A camera's glass window needs a surround that shades it from stray light and covers its rim. It goes into a round recess 31.4 mm across and 2.5 mm deep in a plastic housing and should end level with the face. The window, 18 mm in diameter, lies directly under the floor of this recess. The edge of the camera's 12 mm front lens is 2.8 mm below the floor, and the whole lens must see freely to 20 degrees on every side. The ring meets sun, dust and handling outdoors. Numbers are 120 a year.

Light that strikes a smooth cone can glance into the lens, so the ring's inside is cut in steps. Turned aluminium 6061 gives them crisp edges, and black anodising dulls them and stands the sun.

The ring is 31 mm across and 2.5 mm thick, which fills the recess with 0.4 mm of play for the glue. The innermost opening is 16 mm, so it covers the window's rim by 1 mm all round. Its front edge lies 3.8 mm ahead of the lens edge. A ray at 20° from there has moved out to 6 + 3.8 × 0.36 = 7.4 mm, inside the 8 mm radius.

From there the steps open to 20.5, 24.5 and 28.6 mm, each 0.5 mm nearer the face, faster than the view widens. A rim 1.2 mm wide is left at the face, with its outer edge broken by 0.3 mm.

CAD program (OpenSCAD, mm):

```openscad
// Daylight ring.

$fn = 96;

eps = 0.01;

edge_break = 0.3;
day_ring = [31, 2.5];  // diameter, height
day_steps = [[28.6, 0.5], [24.5, 1], [20.5, 1.5], [16, 2.5]];  // diameter, depth

// Disc with its top at z = 0 and the top edge chamfered.
module blank(d, h, c) {
    translate([0, 0, -h])
        cylinder(d = d, h = h - c);
    // The overlap stays within the straight part of the wall.
    rotate_extrude()
        polygon([
            [0, -h / 2],
            [d / 2, -h / 2],
            [d / 2, -c],
            [d / 2 - c, 0],
            [0, 0]
        ]);
}

module ring(size, steps) {
    difference() {
        blank(size[0], size[1], edge_break);
        for (step = steps) {
            through = step[1] >= size[1] ? eps : 0;
            translate([0, 0, -step[1] - through])
                cylinder(d = step[0], h = step[1] + through + eps);
        }
    }
}

ring(day_ring, day_steps);
```
